The palm joins a prosthetic left hand's wrist to its fingers and houses their drive. Origin: wrist axis; x to fingertips, y to little finger, z to the back.
- Wrist flange: 34.5 mm across, face at x 2.5; M3 screws at radius 10.5 mm, 60, 180 and 270° from z toward y; 4 mm pin at 120°.
- Finger axle: 4 mm, at x 77.5, clipped at y 1.75. Finger centres: y -28.5, -9, 12.5, 32. Each root has a 12.1 mm gap and two springs, 8 mm across, 2.7 wide.
- Carriage: 22.5 mm long, 17 mm stroke, on two 3 x 65 mm rods at y ±4.2, z 8.7, yawed 12° thumbward, dipped 6° about the origin. With the hand shut, its rear end is 16.5 mm from the origin along this slant.
- Cover: below z -7, x 9 to 62, four M2.5 screws. It carries the thumb, hinged at x 56, y -19, z -38 and pointing 52° palmward when open.
- Cord eyelets: 5 x 5 mm at z -9.6 before each finger; 10 x 6 mm at the wrist.
- Load: 30 N backward, 70 mm from the axle.
- 80 ± 5 mm wide, light, washable; 120 yearly.

The palm is a hand-shaped shell with many seats at odd angles, wanted 120 times a year. Powder-printed PA12 forms them in one piece without tools. The axle's bore is then reamed in line from both sides, and the outside is painted.

The walls are 2.2 mm for lightness, and the widest section is 81 mm. Inside, solid faces round the rods stop the carriage at both ends of its stroke.

A 30 N push at 70 mm puts 2.1 N m on a knuckle. So each knuckle is a full 10 mm ring without a neck, 11.5 mm wide, and runs into its root with a fillet. Two 2.85 mm pockets take the springs and leave webs of 2.3, 1.2 and 2.3 mm.

A 1.6 mm lug between middle and ring finger gives the axle's clips something to lie against. The eyelets are glued in against shoulders, since the cord of a folded finger pulls its eyelet back inward, and the screws go into melted-in inserts.

The part in FreeCAD (millimetres):

```python
"""Palm."""

import math

import FreeCAD as App
import Part
from FreeCAD import Vector

KNUCKLE_AT = 77.5
FINGER_Y = (-28.5, -9, 12.5, 32)  # index, middle, ring, little
THUMB_AT = (56, -19, -38)
THUMB_OPEN = 52
TUBE_HOLE = 3.3
RIM_R = 0.9
FLANGE_D, FLANGE_T, FLANGE_SUNK = 34.5, 3, 2.5
WRIST_EYELET, CORD_EYELET, GLUE_GAP = (5, 10, 6, 5), (2, 5, 5, 4), 0.1  # polished ceramic, wherever a hand cord slides: bore, outside, length, radius of the lead
FLANGE_SCREW_R, FLANGE_SCREWS, STOP_PIN_ANGLE = 10.5, (60, 180, 270), 120  # the third insert keeps clear of a guide rod's bore
DOWEL_D = 4
DOWEL_L = 12
STOP_PIN_AT = -6.5
PALM_ROWS = [(0, -21.3, 21.3, -21.3, 21.3, 2, 0, 0), (10, -23.5, 26, -20, 20, 2.1, 0, 1), (20, -26, 31, -19, 18, 2.3, 0.4, 4), (30, -30, 35.5, -18, 15.5, 2.6, 1.5, 7),
             (40, -34, 39, -17.5, 13, 2.9, 2.6, 7.5), (52, -37.5, 41.5, -16.5, 10.5, 3.4, 3.6, 3), (62, -38.5, 42.5, -14, 9, 4, 4.4, 0.5),
             (69, -38.5, 42, -11.5, 7.5, 4.5, 4.4, 0), (72, -38, 41, -9.5, 6.2, 4.5, 3.9, 0), (73.5, -36.5, 39.5, -7.8, 5, 4.5, 3.2, 0)]
BONES, BONE_WIDTH = (-0.76, -0.27, 0.27, 0.76), 0.18  # the ridges, as shares of the half width
PALM_WALL, ROOM_FROM, ROOM_TO = 2.2, 11.5, 62.5
COVER_FROM = 9
COVER_TO = 62
COVER_Z = -7
COVER_BOSS_D = 8.4
COVER_SCREWS = [(22, -21), (14.5, 20), (54, -31.5), (54, 35.5)]
THUMB_ROOT_ROWS = [(-53, -22, -2, 0.5, 22.5, 2), (-42, -24, 5, -8, 24, 2.1), (-30, -21, 9.5, -14, 21.7, 2.2), (-18, -15, 11, -16, 16.2, 2.4), (-8, -10.5, 10, -12.5, 10.8, 3.1), (-4, -9.2, 9.2, -10, 8.4, 3.6)]
THUMB_BLEND = 5
THUMB_HOLLOW = (-43, -14)  # the ball of the thumb is hollow from and to
FINGER_LEAD = -9.6
WRIST_RELIEF = ((8.5, -1.4, -1.7), (13, -4.5, -6))
EYELET_BOSS, EYELET_LIP = 8, 1.2
TRACK_YAW, TRACK_DIP = -12, 6
ROD_D = 3
ROD_Y = 4.2
ROD_Z = 8.7
ROD_FROM = 2.1
ROD_L = 65
CARRIAGE_SHUT = 16.5
CARRIAGE_TRAVEL = 17
CARRIAGE_WALL = 4
BAR_AHEAD = 10.5
BAR_NOSE = 8
ROOT_W = 17.6
KNUCKLE_W = 11.5
KNUCKLE_R = 5
KNUCKLE_FILLET = 1.2
HOOD_ANGLE = 127
CHEEK_R = 6
WINDOW = 3.5
WEB_T = 1.2
WEB_R = 4.2
POCKET_W = 2.85
NECK_L = 8
NECK_LOW = -6.8
JOINT_PLAY, LEAD_IN = 0.4, 0.3
AXLE_HOLE = 4.1
AXLE_LUG = 1.6
COIL_R = 3.75
WIRE_D = 0.5
COIL_Y = (WEB_T + POCKET_W) / 2
LEG_L = 6
LEG_DIVE = 15
CARRIAGE_L = CARRIAGE_WALL + BAR_AHEAD + BAR_NOSE
CARRIAGE_OPEN = CARRIAGE_SHUT + CARRIAGE_TRAVEL
AXLE_FROM, AXLE_L = FINGER_Y[0] - ROOT_W / 2, FINGER_Y[3] - FINGER_Y[0] + ROOT_W
AXLE_MID = AXLE_FROM + AXLE_L / 2
X, Y, Z = Vector(1, 0, 0), Vector(0, 1, 0), Vector(0, 0, 1)


def polar(r, degrees):
    return r * math.cos(math.radians(degrees)), r * math.sin(math.radians(degrees))


def axial(x, r=0, degrees=0):
    """A place on a circle round X, counted from Z toward Y."""
    z, y = polar(r, degrees)
    return Vector(x, y, z)


def side_point(r, degrees):
    """A place on a circle round Y, counted from X toward Z."""
    x, z = polar(r, degrees)
    return Vector(x, 0, z)


def side_arc(r, start, end):
    return Part.Arc(side_point(r, start), side_point(r, (start + end) / 2), side_point(r, end)).toShape()


def slab(outline, width):
    """An outline in the XZ plane, extruded to half the width each way."""
    face = Part.Face(Part.Wire(outline))
    face.translate(Vector(0, -width / 2, 0))
    return face.extrude(Vector(0, width, 0))


def row_at(rows, x):
    """The row at x, on curves through the given rows that never overshoot them."""
    rates = [[(v - u) / (b[0] - a[0]) for u, v in zip(a, b)] for a, b in zip(rows, rows[1:])]
    slopes = [rates[0], *([2 * p * q / (p + q) if p * q > 0 else 0 for p, q in zip(a, b)] for a, b in zip(rates, rates[1:])), rates[-1]]
    k = sum(x > r[0] for r in rows[1:-1])
    h = rows[k + 1][0] - rows[k][0]
    t = (x - rows[k][0]) / h
    return [(1 + 2 * t) * (1 - t) ** 2 * a + t * (1 - t) ** 2 * h * p + t * t * (3 - 2 * t) * b + t * t * (t - 1) * h * q
            for a, b, p, q in zip(rows[k], rows[k + 1], slopes[k], slopes[k + 1])]


def spread(rows, count, start=None, end=None):
    start, end = rows[0][0] if start is None else start, rows[-1][0] if end is None else end
    return [row_at(rows, start + (end - start) * k / (count - 1)) for k in range(count)]


def rim_point(degrees, x, y0, y1, z0, z1, n, ridge=0.0, ball=0.0):
    """A point of a section. n = 2 is an ellipse; ridge raises the four bones of the hand's back, ball the pads of its palm."""
    c, s = polar(1, degrees)
    r = (abs(c) ** n + abs(s) ** n) ** (-1 / n)
    u, v = r * s, r * c
    z = (z0 + z1) / 2 + v * (z1 - z0) / 2
    if v > 0:
        z += ridge * v * v * sum(math.exp(-(abs((u - bone) / BONE_WIDTH) ** 2.5)) for bone in BONES)
    else:
        z -= ball * v * v * (math.exp(-(((u + 0.55) / 0.4) ** 2)) + 0.4 * math.exp(-(((u - 0.65) / 0.35) ** 2)))
    return Vector(x, (y0 + y1) / 2 + u * (y1 - y0) / 2, z)


def sculpted(rows, points=24):
    """A smooth solid lofted through the sections of these rows."""
    rims = []
    for row in rows:
        rim = Part.BSplineCurve()
        rim.interpolate(Points=[rim_point(195 + 360 * k / points, *row) for k in range(points)],
                        PeriodicFlag=True, Parameters=[float(k) for k in range(points + 1)])
        rims.append(Part.Wire([rim.toShape()]))
    return Part.makeLoft(rims, True, False, False, 8)


THUMB = App.Placement(Vector(*THUMB_AT), App.Rotation(Y, THUMB_OPEN) * App.Rotation(X, 180))
TRACK = App.Placement(Vector(), App.Rotation(Z, TRACK_YAW) * App.Rotation(Y, TRACK_DIP))
WRIST_EYE = axial(FLANGE_SUNK + WRIST_EYELET[2] / 2)
FINGER_EYES = [Vector(ROOM_TO + CORD_EYELET[2] / 2, y, FINGER_LEAD) for y in FINGER_Y]


def insert_hole(d, length, at, toward, spare=1.0):
    return Part.makeCylinder((d + 1) / 2, length + spare, at, toward)


def leg_seat(width):
    """The slot under whose roof a return spring's leg bears."""
    seat = Part.makeBox(LEG_L + 0.5, width, 2 * WIRE_D, Vector(-LEG_L - 0.5, -width / 2, COIL_R + WIRE_D / 2 - 2 * WIRE_D))
    seat.rotate(Vector(), -Y, LEG_DIVE)
    return seat


def pin_hole(d, width):
    """A hole along Y with a lead-in at both faces."""
    r, half = d / 2, width / 2
    points = [(0, -half - LEAD_IN), (r + 2 * LEAD_IN, -half - LEAD_IN), (r, LEAD_IN - half), (r, half - LEAD_IN), (r + 2 * LEAD_IN, half + LEAD_IN), (0, half + LEAD_IN)]
    profile = Part.makePolygon([Vector(x, y, 0) for x, y in points + points[:1]])
    return Part.Face(profile).revolve(Vector(), Y, 360)


def knuckle():
    """A full ring without a neck, on a root at -X. The root's lower slope is the stop when folded, and the hood bears on its upper one when straight."""
    seat = side_point(NECK_L, HOOD_ANGLE)
    bend = Vector(KNUCKLE_FILLET * math.tan(math.radians(22.5)) - KNUCKLE_R, 0, -KNUCKLE_R - KNUCKLE_FILLET)
    start, middle, end = [bend + side_point(KNUCKLE_FILLET, a) for a in (135, 112.5, 90)]
    ring = slab([
        Part.Arc(start, middle, end).toShape(),
        Part.makeLine(end, side_point(KNUCKLE_R, -90)),
        side_arc(KNUCKLE_R, -90, HOOD_ANGLE),
        Part.makePolygon([side_point(KNUCKLE_R, HOOD_ANGLE), seat, Vector(-NECK_L, 0, seat.z), Vector(-NECK_L, 0, NECK_LOW), Vector(NECK_LOW, 0, NECK_LOW), start]),
    ], KNUCKLE_W)
    return ring.cut(pin_hole(AXLE_HOLE, KNUCKLE_W))


def spring_pocket(width, back):
    """Room for one spring and its leg. Two of them leave three webs, of which the outer ones carry side loads."""
    coil = Part.makeCylinder(WEB_R + 0.1, width, Vector(0, -width / 2, 0), Y)
    window = Part.makeBox(back + NECK_L, width, 2 * NECK_L, Vector(-back, -width / 2, -NECK_L))
    return coil.fuse([window, leg_seat(width)]).removeSplitter()


def carriage_stop(x, toward):
    """A slot-shaped block round both guide rods."""
    low, high = ROD_Z - ROD_D, ROD_Z + ROD_D
    outline = Part.Wire([
        Part.makeLine(Vector(x, -ROD_Y, low), Vector(x, ROD_Y, low)),
        Part.Arc(Vector(x, ROD_Y, low), Vector(x, ROD_Y + ROD_D, ROD_Z), Vector(x, ROD_Y, high)).toShape(),
        Part.makeLine(Vector(x, ROD_Y, high), Vector(x, -ROD_Y, high)),
        Part.Arc(Vector(x, -ROD_Y, high), Vector(x, -ROD_Y - ROD_D, ROD_Z), Vector(x, -ROD_Y, low)).toShape(),
    ])
    return Part.Face(outline).extrude(Vector(10 * toward, 0, 0)).transformed(TRACK.toMatrix())


def palm_shell():
    """The whole hollow palm, before its cover is parted off."""
    skin = [row_at(PALM_ROWS, x) for x in (*range(0, 66, 5), 68, 70.5, 72.3, PALM_ROWS[-1][0])]
    hollow = [(x, y0 + PALM_WALL, y1 - PALM_WALL, z0 + PALM_WALL, z1 - PALM_WALL, n, 0.8 * ridge, ball) for x, y0, y1, z0, z1, n, ridge, ball in spread(PALM_ROWS, 9, ROOM_FROM, ROOM_TO)]
    thumb_hollow = [(x, y0 + PALM_WALL, y1 - PALM_WALL, z0 + PALM_WALL, z1 - PALM_WALL, n) for x, y0, y1, z0, z1, n in spread(THUMB_ROOT_ROWS, 7, *THUMB_HOLLOW)]
    room = sculpted(hollow, 72).fuse(sculpted(thumb_hollow).transformed(THUMB.toMatrix()))
    room = room.cut([Part.makeCylinder(COVER_BOSS_D / 2, 60, Vector(x, y, -30)) for x, y in COVER_SCREWS])
    for x, toward in ((CARRIAGE_OPEN + CARRIAGE_L, 1), (CARRIAGE_SHUT, -1)):  # the carriage's stops, with the hand open and shut
        room = room.cut(carriage_stop(x, toward))

    shell = sculpted(skin, 72).fuse(sculpted(spread(THUMB_ROOT_ROWS, 13)).transformed(THUMB.toMatrix()))
    *mound, hand = sorted([f for f in shell.Faces if isinstance(f.Surface, Part.BSplineSurface)], key=lambda f: f.Area)
    hand_edges = hand.Edges
    blend = [edge for face in mound for edge in face.Edges if any(edge.isSame(other) for other in hand_edges)]
    return shell.makeFillet(THUMB_BLEND, blend).cut(room)


def cover_block():
    """What belongs to the cover, with the key that locates it sideways."""
    block = Part.makeBox(COVER_TO - COVER_FROM, 120, 60, Vector(COVER_FROM, -60, COVER_Z - 60))
    key = Part.makeBox(4, 6, 1.7, Vector(COVER_FROM, -3, COVER_Z))
    return block.fuse(key).removeSplitter()


def cheek_room(width):
    """Room for a digit's cheeks, the slope that it folds against, and the seat of its hood."""
    r = CHEEK_R + JOINT_PLAY
    return slab([
        Part.makeLine(Vector(0, 0, -18), side_point(r, -90)),
        side_arc(r, -90, 90),
        Part.makeLine(side_point(r, 90), side_point(16, 90)),
        side_arc(16, 90, HOOD_ANGLE),
        Part.makeLine(side_point(16, HOOD_ANGLE), side_point(r, HOOD_ANGLE)),
        side_arc(r, HOOD_ANGLE, 225),
        Part.makePolygon([side_point(r, 225), Vector(-14, 0, -14), Vector(-14, 0, -18), Vector(0, 0, -18)]),
    ], width)


def eyelet_seat(size, lead):
    """An eyelet's seat along X: the way in, a shoulder, and a mouth that flares clear of the cord"""
    bore, outside, length, bend = size
    seat, mouth = (outside + GLUE_GAP) / 2, bore / 2 + bend - math.sqrt(bend**2 - length**2 / 4) + 0.1
    points = [(0, -length / 2 - lead), (seat, -length / 2 - lead), (seat, length / 2), (mouth, length / 2), (mouth + length / 3, length + 0.9), (0, length + 0.9)]
    profile = Part.makePolygon([Vector(x, 0, -r) for r, x in points + points[:1]])
    return Part.Face(profile).revolve(Vector(), X, 360)


def eyelet_boss():
    length = CORD_EYELET[2]
    boss = Part.makeCylinder(EYELET_BOSS / 2, length + EYELET_LIP, Vector(-length / 2, 0, 0), X)
    rim = [e for e in boss.Edges if e.CenterOfMass.x > length / 2 + EYELET_LIP - 0.01]
    return boss.makeFillet(RIM_R, rim)


palm = palm_shell().cut(cover_block())
palm = palm.cut(cheek_room(AXLE_L + ROOT_W).translated(Vector(KNUCKLE_AT, AXLE_MID, 0)))

ring = knuckle()
palm = palm.fuse([ring.translated(Vector(KNUCKLE_AT, y, 0)) for y in FINGER_Y])
pocket = spring_pocket(POCKET_W, WINDOW - 1)
palm = palm.cut([pocket.translated(Vector(KNUCKLE_AT, y + aside, 0)) for y in FINGER_Y for aside in (-COIL_Y, COIL_Y)])

# the axle's clips lie against this lug
lug = slab([
    side_arc(WEB_R, -90, 90),
    Part.makePolygon([side_point(WEB_R, 90), Vector(-NECK_L, 0, WEB_R), Vector(-NECK_L, 0, -WEB_R), side_point(WEB_R, -90)]),
], AXLE_LUG)
lug = lug.cut(Part.makeCylinder(AXLE_HOLE / 2, AXLE_LUG, Vector(0, -AXLE_LUG / 2, 0), Y))
palm = palm.fuse(lug.translated(Vector(KNUCKLE_AT, AXLE_MID, 0)))

boss = eyelet_boss()
palm = palm.fuse([boss.translated(at) for at in FINGER_EYES])

# the recess that centres the wrist flange
palm = palm.cut(Part.makeCylinder(FLANGE_D / 2 + 0.2, FLANGE_T, axial(FLANGE_SUNK - FLANGE_T), X))
palm = palm.cut(eyelet_seat(WRIST_EYELET, 1).translated(WRIST_EYE))
relief_from, relief_to = [Vector(*p) for p in WRIST_RELIEF]
relief = relief_to - relief_from
palm = palm.cut(Part.makeCylinder(TUBE_HOLE / 2, relief.Length, relief_from, relief))
palm = palm.cut([insert_hole(3, 4, axial(FLANGE_SUNK, FLANGE_SCREW_R, a), X, 2) for a in FLANGE_SCREWS])
palm = palm.cut(Part.makeCylinder(DOWEL_D / 2 + 0.15, STOP_PIN_AT + DOWEL_L - FLANGE_SUNK + 0.5, axial(FLANGE_SUNK, FLANGE_SCREW_R, STOP_PIN_ANGLE), X))
for y in (-ROD_Y, ROD_Y):
    rod_end = ROD_FROM + y * math.tan(math.radians(TRACK_YAW)) + ROD_L + 0.3
    rod = Part.makeCylinder(ROD_D / 2 + 0.1, ROD_L + 2, Vector(rod_end - ROD_L - 2, y, ROD_Z), X)
    palm = palm.cut(rod.transformed(TRACK.toMatrix()))
palm = palm.cut([insert_hole(2.5, 4, Vector(x, y, COVER_Z), Z) for x, y in COVER_SCREWS])
palm = palm.removeSplitter()

seat = eyelet_seat(CORD_EYELET, 1)
result = palm.cut([seat.translated(at) for at in FINGER_EYES])
Part.show(result)
```
